This cover closes the inboard side of a hub motor, carries one of the wheel's two bearings and drives the brake disc. It turns with the wheel. Datum: the tyre's middle plane, inboard negative.

- Rim: mouth at -19, bore 128 mm, outside 146 mm, six M4 threads on a 137 mm circle.
- Bearing 6003 (17 x 35 x 10) from -21 to -11, loaded with up to 410 N.
- Encoder ring, 42 mm bore and 5 mm wide, from -17 to -12, bonded on.
- Brake disc: its middle at -28, floats on three 4 x 14 mm pins on a 48 mm circle, which end at -31.5. Brake torque is 5 N·m.
- The fixed brake's face is at -24; a fixed sensor board begins at -16.

The motor's air gap is 0.7 mm, so the bearing must run true to the rim. Floors below are damp. 2,000 a year.

Running true decides how this is made. Bearing seat and rim spigot are turned in one chucking, so they share an axis whatever the casting does. The blank is gravity die cast in A356, light and easily turned.

Between brake and sensor board there are 8 mm. The disc takes 6 of them, from -23 to -17, and leaves 1 mm of air on each side. Outside the spigot it thins to a 4 mm flange under the screws. The spigot is 2 mm long and 0.03 mm a side smaller than the rim's bore.

The bearing is longer than the disc is thick, so a 42 mm boss rises to -11 around it, and the encoder ring is bonded on that boss. A 2 mm lip at the inboard end stops the bearing.

The three pin holes are reamed for a press fit. Each pin takes 5 / 0.024 / 3 = 69 N, 5 mm off the cover; with the tilting, its 5.5 mm hole sees about 30 MPa.

The part in CadQuery (millimetres):

```python
"""Motor cover."""

import math
import cadquery as cq

CLEAR = {3: 3.4, 4: 4.5, 5: 5.5, 6: 6.6, 10: 10.5}  # ISO 273 clearance holes
RIM_D = 146
RIM_BORE = 128
RIM_MOUTH = -19
COVER_FACE, COVER_INSIDE, HUB_BOSS_D, COVER_SCREW_R, COVER_SCREWS = -23, -17, 42, 68.5, 6
INNER_BEARING, INNER_BEARING_Z = (17, 35, 10, 22.8), -21  # 6003 to ISO 15
NIP = 0.01  # a side: the bearings' housings are N7
BRAKE_PIN_D = 4
BRAKE_PIN_R = 24
SLIP = 0.03


def around(radius, angle):
    """The point at an angle from -y, toward +x."""
    return radius * math.sin(math.radians(angle)), -radius * math.cos(math.radians(angle))


COVER_BOSS_Z = INNER_BEARING_Z + INNER_BEARING[2]
COVER_HOLES = [around(COVER_SCREW_R, k * 360 / COVER_SCREWS) for k in range(COVER_SCREWS)]
BRAKE_PINS = [around(BRAKE_PIN_R, k * 120) for k in range(3)]
COVER_OUTSIDE = [(HUB_BOSS_D / 2 - 0.5, COVER_BOSS_Z), (HUB_BOSS_D / 2, COVER_BOSS_Z - 0.5), (HUB_BOSS_D / 2, COVER_INSIDE),
                 (RIM_BORE / 2 - SLIP - 0.5, COVER_INSIDE), (RIM_BORE / 2 - SLIP, COVER_INSIDE - 0.5), (RIM_BORE / 2 - SLIP, RIM_MOUTH),
                 (RIM_D / 2, RIM_MOUTH), (RIM_D / 2, COVER_FACE)]
COVER_BORE = [(INNER_BEARING[1] / 2 + 0.5, COVER_BOSS_Z), (INNER_BEARING[1] / 2 - NIP, COVER_BOSS_Z - 0.5),
              (INNER_BEARING[1] / 2 - NIP, INNER_BEARING_Z), (14, INNER_BEARING_Z), (14, COVER_FACE)]

cover = (
    cq.Workplane("XZ")
    .polyline(COVER_OUTSIDE + COVER_BORE[::-1])
    .close()
    .revolve(360, (0, 0, 0), (0, 1, 0))
    .copyWorkplane(cq.Workplane("XY", origin=(0, 0, COVER_BOSS_Z)))
    .pushPoints(COVER_HOLES)
    .hole(CLEAR[4])
    .pushPoints(BRAKE_PINS)
    .hole(BRAKE_PIN_D - 2 * NIP)
)

result = cover
```
